Design the outer cover of a crusher's main bearing housing. It limits the bearing's end movement and is the still half of a grease labyrinth. 40 a year; thick dust outside.

Datum: the housing's end face, outward positive, with a 0.5 gasket on it.

- Housing: bore 480, outside radius 312; eight M20 threads on a 548 circle.
- The spigot must end at -29 and bear only outside 436 diameter, on the bearing's outer ring or a thin ring laid against it.
- A lock nut of 330 diameter turns inside and ends at +3.
- Turning seal ring: sleeve 312 in diameter; two tongues 10 wide, starting at radii 168 and 192, with tips at +25.5; its disc starts at +38.5.

The shaft may shove sideways with 50 kN. The cover must come off a stuck gasket on site and be liftable.

Everything here is round, so I turn it from a rolled ring of S355 and then drill it.

The flange is 600 mm in diameter and 35 mm thick, which puts its outer face at +35.5, 3 mm short of the turning disc. The spigot is 29.5 mm long and bored to 436 mm, so it bears only outside that diameter. That bore runs on 10 mm into the flange, to +10.5, and clears the lock nut by 7.5 mm. Beyond it the bore narrows to 316 mm, 2 mm round the sleeve.

Two grooves in the outer face, 14 mm wide and 13 deep, leave the tongues 2 mm at each side and 3 mm at the tips. Behind them 12 mm of steel remains.

Eight 22 mm holes take the M20 screws; 50 kN is 6 kN each, or about 25 MPa. Two M16 threads on the same circle jack the cover off and take lifting eyes.

The model, in FreeCAD:

```python
"""Bearing cover."""

from math import cos, radians, sin

import FreeCAD as App
import Part
from FreeCAD import Vector

GASKET_T = 0.5
EDGE, LEAD_IN, RIM_EDGE = 1, 2, 3
INSIDE = 660
CAP_W = 240
FRAME_BEARING_OUTSIDE, FRAME_BEARING_WIDTH, FRAME_BEARING_Y = 480, 174, 692  # ISO 15, 23252K, taper 1:12
FLOAT = 5
SLIP = 0.1
SEAL_R = 156
SEAL_GAP = 2
SEAL_TONGUES = (168, 192)
TONGUE_W = 10
TONGUE_H = 13
ABUT_R = 218
COVER_R, COVER_T, COVER_DISH, COVER_SCREW_R = 300, 35, 10, 274
COVER_SCREW_ANGLES, JACKING_ANGLES = [22.5 + 45 * k for k in range(8)], (90, 270)
CLEAR = {20: 22}
Z = Vector(0, 0, 1)

COVER_Y = INSIDE + CAP_W + GASKET_T


def drill(places, d, depth):
    """Cylinders to cut as holes, from each place along Z."""
    return [Part.makeCylinder(d / 2, depth, p, Z) for p in places]


def bolt_circle(r, z, angles=COVER_SCREW_ANGLES):
    return [Vector(r * cos(radians(a)), r * sin(radians(a)), z) for a in angles]


def turned(corners):
    """A piece that is round about z, from its section (r, z)."""
    points = [Vector(r, 0, z) for r, z in corners]
    face = Part.Face(Part.makePolygon(points + points[:1]))
    return face.revolve(Vector(0, 0, 0), Z, 360)


def land(d, low, high, low_edge=EDGE, high_edge=EDGE, way=-1):
    """One diameter of a turned piece from low to high, with the chamfers at its two ends."""
    r = d / 2
    return list(dict.fromkeys([(r + way * low_edge, low), (r, low + low_edge), (r, high - high_edge), (r + way * high_edge, high)]))


def bore_land(*sizes):
    return land(*sizes, way=1)


def band(u0, u1, v0, v1):
    return [(u0, v0), (u1, v0), (u1, v1), (u0, v1)]


# z = 0 lies on the gasket; the spigot ends FLOAT short of the bearing's outer ring, which leaves room to float or for the thin ring, and the outer face has the labyrinth's grooves.
FRAME_BEARING_END = FRAME_BEARING_Y + FRAME_BEARING_WIDTH
SPIGOT = FRAME_BEARING_END + FLOAT - COVER_Y

outside = land(FRAME_BEARING_OUTSIDE - SLIP, SPIGOT, 0, LEAD_IN, 0) + land(2 * COVER_R, 0, COVER_T, EDGE, RIM_EDGE)
inside = bore_land(2 * ABUT_R, SPIGOT, COVER_DISH, EDGE, 0) + bore_land(2 * (SEAL_R + SEAL_GAP), COVER_DISH, COVER_T)
grooves = [turned(band(t - SEAL_GAP, t + TONGUE_W + SEAL_GAP, COVER_T - TONGUE_H, COVER_T + EDGE)) for t in SEAL_TONGUES]

cover = turned(outside + inside[::-1])
cover = cover.cut(grooves)
cover = cover.cut(drill(bolt_circle(COVER_SCREW_R, -EDGE), CLEAR[20], COVER_T + 2 * EDGE))
cover = cover.cut(drill(bolt_circle(COVER_SCREW_R, 0, JACKING_ANGLES), 16, COVER_T))  # M16, to jack it off and to lift it

result = cover
Part.show(result)
```
